The navigation scanner on a driverless truck measures reflectors up to 30 m away, so its base must sit level and stay so. Design the base it is screwed to. Positions are from the scanner's axis.

- Scanner: 0.7 kg, foot of 92 mm diameter widening to 95, with three M5 threads, 10 deep, on a 64 mm circle, the first at 30°.
- A plug of 14 mm diameter hangs 14 mm down from its centre and is connected by hand.
- Support: four posts of 10 mm diameter at ±49, ±49, with M5 threads. Thin shims on the posts set the level, with the scanner already in place.
- Free room: 170 mm square, inside a sheet hood.
- Truck vibration, indoors.
- 300 a year.

Level depends on a stiff, flat seat, so I use one plate of 6061-T6, 10 thick. It is eight times as stiff as a 5 mm plate and weighs only a third of a kilo at the top of the truck. It is laser-cut and drilled.

The plate is 114 square with corners of radius 8, which leaves 8 mm outside the posts' centres. The four post holes lie 69 mm from the axis, well outside the scanner's 95 mm body. Their screws can be loosened from above to change a shim while the scanner stays on.

The scanner's three screws come from below, through 5.5 mm holes on the 64 circle. They are fitted before the plate goes onto its posts. A 28 mm hole in the middle gives the plug 7 mm all round, enough for its coupling ring, and stays clear of the three screws.

The part in CadQuery (millimetres):

```python
"""Levelling plate."""

import math
import cadquery as cq

SIDES = (1, -1)
CLEAR = {3: 3.4, 4: 4.5, 5: 5.5, 6: 6.6, 8: 9, 10: 11, 12: 13.5, 16: 17.5}  # ISO 273 medium
NAV_PLATE = 114
NAV_PLATE_T = 10
NAV_POST = 49
NAV_PCD = 64


def polar(radius, angle, centre=(0, 0)):
    return (centre[0] + radius * math.cos(math.radians(angle)), centre[1] + radius * math.sin(math.radians(angle)))


def circle_of(count, diameter, start=0, centre=(0, 0)):
    return [polar(diameter / 2, start + 360 * k / count, centre) for k in range(count)]


def corners(width, length, inset=0):
    return [(sx * (width / 2 - inset), sy * (length / 2 - inset)) for sx in SIDES for sy in SIDES]


NAV_SCREWS = circle_of(3, NAV_PCD, 30)

plate = (
    cq.Workplane("XY")
    .rect(NAV_PLATE, NAV_PLATE)
    .extrude(-NAV_PLATE_T)
    .edges("|Z")
    .fillet(8)
    .cut(cq.Workplane("XY").circle(14).extrude(-NAV_PLATE_T))
    .cut(
        cq.Workplane("XY")
        .pushPoints(corners(2 * NAV_POST, 2 * NAV_POST) + NAV_SCREWS)
        .circle(CLEAR[5] / 2)
        .extrude(-NAV_PLATE_T)
    )
)

result = plate
```
